Two soft fabric sleeves hang from the back of a work vest and run down over the buttocks to the knees, each with a rubber spring inside. The springs lean outward lower down, by about 15°. At their greatest pull of 187 N each pushes its sleeve outward with 187 × sin 15° = 48 N. We want the pair kept together behind the wearer, so that they don't slip off round the hips.

Take the sleeves' upper mouths as datum. The place for it is 238 mm below them, under the buttocks, where the sleeves' middle lines are 113 mm apart. The sleeving is thin woven polyester, and a reflective stripe will be sewn down each sleeve afterwards, over your part. The wearer walks and sits in it.

A link that only has to resist spreading can be a flat strap. It folds when the sleeves come together in a stride, and there is nothing hard to sit on. Polyester webbing 20 mm wide and 1.5 mm thick sees 48 / 30 = 1.6 MPa.

The weak side of the joint is the thin sleeving, so the strap is long enough to spread its seams. At 140 mm it reaches 13.5 mm past each sleeve's middle line and lies across more than half of its outer wall. It is stitched to that wall only, which leaves the spring free inside. The stripe that comes later crosses it near each end and covers part of the seam.

There is no adjuster, because the distance between the sleeves is set by the vest and not by the wearer's girth. The laser cuts the strap square and seals both ends.

CAD program (OpenSCAD, mm):

```openscad
// Sleeve tie, lying flat. The origin is the middle of its end on the wearer's right, not the sleeves' upper mouths; the strap runs along +y, and +z points away from the body.

$fn = 96;

WEB = 1.5;
TIE_LENGTH = 140;
TIE_WIDTH = 20;

// A straight length of webbing, tape or foam.
module strap(length, width, thickness = WEB) {
    translate([-width / 2, 0, -thickness / 2])
        cube([width, length, thickness]);
}

strap(TIE_LENGTH, TIE_WIDTH);
```
